Customers set a paper bowl on a rest under one of three ice cream nozzles. They cannot see the nozzle well, so something must guide the bowl to the right spot.

Origin: on the rest's surface, 3 mm in front of the middle nozzle; y points away from the customer.
- Nozzles are at x = -45, 0 and 45 mm, all at y = 3. A wall behind them stands at y = 48.6.
- The bowl's base is 70 mm across, its rim 90 mm at 50 mm height. Just under the rim, at 47 mm height, its wall is 84 mm across.
- The rest is a flat stainless sheet, 254 mm wide, ending at y = 42. Drain slots, 7 mm wide, lie at x = 0 and every 16 mm to either side, out to ±96, and run up to y = 29.
- The part is fixed permanently to the rest, and both are washed daily.
- Push from a hand: about 20 N.
- The bowl must slide in from the front without being lifted.

One per machine, 180 a year.

A flat plate behind the bowl does most of the job: the customer pushes back until the bowl stops. It is laser-cut from 3 mm 304, the same steel family as the rest, so it can be welded on and washed with it. Three millimetres catches the bowl's base and stays low under the rim.

The plate spans x = -74 to 74 and y = 28 to 42. Three arcs of 76 mm diameter, centred 3 mm in front of the nozzles so that the rim clears the wall, are cut from its front edge. With a weld bead of 1 mm along them, 2 mm is left all round the 70 mm base. The base meets the bead first, and the bowl stops 1 mm in front of the nozzle, its rim 48.6 - 45 - 2 = 1.6 mm from the wall. Pushed hard, it can ride up the bead until its side meets the plate's top edge; the rim then still has about 1 mm. The arcs overlap, since the nozzles are only 45 mm apart. The points between them stand 7 mm forward of the arcs' deepest line, and steer a bowl that meets them well off its middle. One that is pushed straight back within about 10 mm of midway between two nozzles can stop on the point (card on steel, friction about 0.3: 35 x sin 17° = 10 mm), up to 22.5 mm beside the nearest nozzle. The outer arcs meet the plate's front edge at x = -71 and 71, so a bowl pushed back more than about 71 - 10 - 45 = 16 mm outside an outer nozzle can stop on the plate's end. The plate alone guides neither bowl, and longer points would stand in the way of the bowls beside them. The rest's designer is therefore asked for a mark in line with each nozzle, at x = -45, 0 and 45: a triangle 12 mm wide and 7 mm deep, pointing back, cut through the 13 mm of sheet in front of the drain slots. A bowl pushed straight back from a mark may be 22.5 - 10 = 12.5 mm off to either side and still finds its arc, and the mark comes back into sight in front of it. A customer who ignores the marks can still leave a bowl on a point or an end.

Behind each arc 4 mm of plate remains, over the unslotted strip of the rest. A weld there alone would leave the seam open in front, and melted ice cream would creep under the plate, where no washing reaches it. So the plate is welded all round with a bead of 1 mm; at the back, where plate and rest end flush, the two edges are melted together. A plate out to x = -90 and 90 and forward to y = 14 would catch a bowl up to 25 mm outside an outer nozzle, but its ends would lie over the last 15 mm of the drain slots at x = -80 and 80, where the seam cannot be closed. This one stays clear of every slot. The nearest, at x = -64 and 64, end 1.7 mm from the bead; arcs of 74 mm would leave only 0.7 mm of sheet there, which the weld could melt away. A copper bar clamped under the seam draws off the heat, and the weld is pickled afterwards, so that it doesn't rust. Tumbling, before the plate is welded on, takes off the sharp edges.

CAD program (CadQuery, mm):

```python
"""Bowl stop."""

import cadquery as cq

PISTON_PITCH = 45
REST_Y = 118
REST_D = 126
STOP_T = 3
BOWL_Y = 139
BOWL_BASE = 70
WELD_BEAD = 1  # runs all round the plate
STOP_END = 74  # clear of the drain slots at 80


def make_bowl_stop():
    """One scallop behind each nozzle centres the bowl under it."""
    return (
        cq.Workplane("XY", origin=(0, 28, 0))
        .box(2 * STOP_END, REST_Y + REST_D / 2 - BOWL_Y - 28, STOP_T, centered=(True, False, False))
        .edges("|Z")
        .fillet(2)
        .faces(">Z")
        .workplane(origin=(0, 0, 0))
        .pushPoints([(k * PISTON_PITCH, 0) for k in (-1, 0, 1)])
        .hole(BOWL_BASE + 4 + 2 * WELD_BEAD)
    )


result = make_bowl_stop()
```
